Any air between the windings of a 10 kV rms, 20 to 40 kHz transformer would spark and eat its insulation. This part encloses the windings and makes one solid coil of them.

Datum: midway between the two legs, at mid-length; x along the legs, y across, z up.
- Wound legs: at y ±35, 93 mm long, 61 mm in diameter over a glass wrap. Ferrite passes through their tubes, with 96 mm between its yokes, give or take 2 %. Silicone fills the gaps between coil and ferrite.
- A 3.2 mm link wire crosses between the legs near x −40, at z 0.
- Earthed sheet metal: at z ±42.5.
- Output lead: 4 mm in diameter, at 10 kV. It comes out towards −y from the leg at y −35, at x 28, runs back 45 mm with its centre 36 mm from that leg's axis, then leaves outwards.
- A thermostat, 20 × 8 mm, sits on top of the other leg at x 28.
- Other leads: two primary leads of 4 mm and a screen lead of 2 mm leave each leg at its −x end, near z 20. The earthed return lead, 3.2 mm, leaves the +x end at y 63, z 0.
- A choke's ferrite stands beside the other leg. Its nearest edge is at y 71, x −4.
- About 115 °C in service.
- 300 a year.

Only a liquid reaches every gap between the wires, so the jacket is epoxy, cast under vacuum round the finished windings. The mould is the one tool it needs.

Over each leg it is 66.5 mm in diameter, 2.75 mm thick outside the wrap. That leaves 9.25 mm of air to the sheet metal. Even if the resin took none of the 14.1 kV peak, the air would see 1.5 kV/mm, about half its strength. The choke's ferrite is only 3 mm from the other leg, but the winding there is at no more than 4.7 kV peak, which again makes 1.5 kV/mm on average. A partial-discharge test has to confirm both.

A web 28 mm thick joins the legs and buries the link wire. The length stays at 93 mm, so the coil fits between the yokes with 3 mm to spare, or 1 mm if the core is 2 % short. Silicone has to fill that gap, so that no air lies between the 10 kV end and the yoke.

The output lead gets a ridge of its own, 12 mm wide and reaching 42 mm from the leg's axis. It puts at least 3.5 mm of resin round the lead. A flat 22 × 10 mm pad on the other leg seats the thermostat.

The model, in CadQuery:

```python
"""Coil jacket. Cast round the coils of both legs at once, so that no air lies between the windings.

Drawn with the legs along z and the top towards -x: the brief's x is z here, and its z is -x.
"""

import cadquery as cq

THERMOSTAT = (20, 8, 4)
LEG_PITCH = 70
LEGS = HOT, COLD = (0, -LEG_PITCH / 2, 0), (0, LEG_PITCH / 2, 0)
BOBBIN_L, SHOULDER_L, LEAD_SLOT = 93, 3, 20
PRIMARY_BARREL = 34.5
PRIMARY_D = 40.5
PRIMARY_L = 82
SCREEN_D = 41
SCREEN_L = 80
SECTIONS = 6
SECTION_W = 10.5
RIB_T = 2
CHEEK_T = 4
CROSSOVER_W = 6
SECONDARY_BORE, SECONDARY_BARREL, SECTION_D, WRAP_D, WRAP_L, JACKET_D = 46, 52, 60, 61, 57, 66.5
WEB_T, RIDGE_W, RIDGE_TOP, RIDGE_RUN, SEAT_TOP = 28, 12, 42, 45, 34
RETURN_LEAD, HV_LEAD, LITZ_LEAD, SCREEN_LEAD, LINK_LEAD = 3.2, 4, 4, 2, 3.2
SECTION_Z = [-BOBBIN_L / 2 + SHOULDER_L + CHEEK_T + SECTION_W / 2 + k * (SECTION_W + RIB_T) for k in range(SECTIONS)]
LEAD_END, SLOT_R = BOBBIN_L / 2 + 2, (SECONDARY_BARREL + SECTION_D) / 4
PRIMARY_ENDS = [(-19.5, leg[1] + y) for leg in LEGS for y in (-5, 5)]
SCREEN_ENDS = [(-21.3, leg[1]) for leg in LEGS]
END = BOBBIN_L / 2
CLEAR = 0.005  # keeps tangent edges from touching in a single point


def rod(d, low, high):
    return cq.Workplane("XY", origin=(0, 0, low)).circle(d / 2).extrude(high - low)


def ring(d, bore, low, high):
    return cq.Workplane("XY", origin=(0, 0, low)).circle(d / 2).circle(bore / 2).extrude(high - low)


def make_primary_room():
    """The core's bore, the primary bobbin with its winding, and the screen."""
    lead_slot = cq.Workplane("XY", origin=(-PRIMARY_BARREL / 2 - SECTION_D, 0, -END)).box(
        SECTION_D, LEAD_SLOT, BOBBIN_L, centered=(False, True, False)
    )
    return (
        rod(SECONDARY_BARREL, -END, SHOULDER_L - END)
        .union(rod(SECONDARY_BORE, -END, -PRIMARY_L / 2))
        .union(rod(SECONDARY_BORE, PRIMARY_L / 2, END))
        .cut(lead_slot)  # lets the leads out and the resin in
        .union(rod(PRIMARY_D, -PRIMARY_L / 2, PRIMARY_L / 2))
        .union(rod(SCREEN_D, -SCREEN_L / 2, SCREEN_L / 2))
    )


def make_secondary_room():
    """The secondary bobbin with its sections, and the glass cloth over them."""
    room = ring(SECTION_D, SECONDARY_BORE, SHOULDER_L - END, END)
    cheeks = [(SHOULDER_L - END, SECTION_Z[0] - SECTION_W / 2), (SECTION_Z[-1] + SECTION_W / 2, END)]
    for low, high in cheeks:  # the wire enters at the section's floor
        slot = cq.Workplane("XY", origin=(0, SECONDARY_BARREL / 2 + CLEAR, low)).box(
            CROSSOVER_W, SECTION_D, high - low, centered=(True, False, False)
        )
        room = room.cut(slot)
    middle = sum(SECTION_Z) / SECTIONS
    return room.union(ring(WRAP_D, SECONDARY_BARREL, middle - WRAP_L / 2, middle + WRAP_L / 2))


def make_output_lead():
    """From the top of the last section, primed, along the jacket's ridge; its two bends take a pull."""
    bend, start, y, z = 6, 1 - SECTION_D / 2, RIDGE_W / 2 - RIDGE_TOP, SECTION_Z[-1]
    first_bend = bend + CLEAR
    path = (
        cq.Workplane("YZ", origin=HOT)
        .moveTo(start, z)
        .hLineTo(y + first_bend)
        .tangentArcPoint((-first_bend, -first_bend))
        .vLineTo(z - RIDGE_RUN + bend)
        .tangentArcPoint((-bend, -bend))
        .hLineTo(-RIDGE_TOP - 2)
    )
    return cq.Workplane("XZ", origin=(0, HOT[1] + start, z)).circle(HV_LEAD / 2).sweep(path)


def make_coil_link():
    """From the top of the cold leg's last section, through the hot leg's cheek, to the floor of its first."""
    bend, start = 2.5, 1 - SECTION_D / 2
    middle, floor, z = -LEG_PITCH / 2, SLOT_R - LEG_PITCH, SECTION_Z[0]
    side = z - SECTION_W / 2
    path = (
        cq.Workplane("YZ", origin=COLD)
        .moveTo(start, z)
        .hLineTo(middle + bend)
        .tangentArcPoint((-bend, -bend))
        .vLineTo(side - 3 + bend)
        .tangentArcPoint((-bend, -bend))
        .hLineTo(floor + bend)
        .tangentArcPoint((-bend, bend))
        .vLineTo(side)
    )
    return cq.Workplane("XZ", origin=(0, COLD[1] + start, z)).circle(LINK_LEAD / 2).sweep(path)


jacket = cq.Workplane("XY").box(WEB_T, LEG_PITCH, BOBBIN_L)
for leg in LEGS:
    jacket = jacket.union(rod(JACKET_D, -END, END).translate(leg))

# ridge over the output lead
ridge = (
    cq.Workplane("XZ", origin=(0, -LEG_PITCH / 2, SECTION_Z[-1] - RIDGE_RUN / 2))
    .slot2D(RIDGE_RUN + RIDGE_W, RIDGE_W, 90)
    .extrude(RIDGE_TOP)
)
# the thermostat's seat, over the earthed end
seat = (
    cq.Workplane("XY", origin=(-SEAT_TOP / 2, LEG_PITCH / 2, SECTION_Z[-1]))
    .box(SEAT_TOP, THERMOSTAT[1] + 2, THERMOSTAT[0] + 2)
    .edges("|X")
    .fillet(1)
)
jacket = jacket.union(ridge).union(seat)

# The resin in the spigots' fits and in the ribs' slots is left out
primary_room, secondary_room = make_primary_room(), make_secondary_room()
for leg in LEGS:
    jacket = jacket.cut(primary_room.translate(leg)).cut(secondary_room.translate(leg))

leads = cq.Workplane("XY", origin=(0, 0, -LEAD_END))
primary_leads = leads.pushPoints(PRIMARY_ENDS).circle(LITZ_LEAD / 2).extrude(LEAD_END - PRIMARY_L / 2)
screen_leads = leads.pushPoints(SCREEN_ENDS).circle(SCREEN_LEAD / 2).extrude(LEAD_END - SCREEN_L / 2)
# From the floor of the first section, out through the cheek's slot
return_lead = rod(RETURN_LEAD, SECTION_Z[-1] + SECTION_W / 2, LEAD_END).translate((0, COLD[1] + SLOT_R, 0))

result = (
    jacket.cut(primary_leads)
    .cut(screen_leads)
    .cut(return_lead)
    .cut(make_coil_link())
    .cut(make_output_lead())
)
```
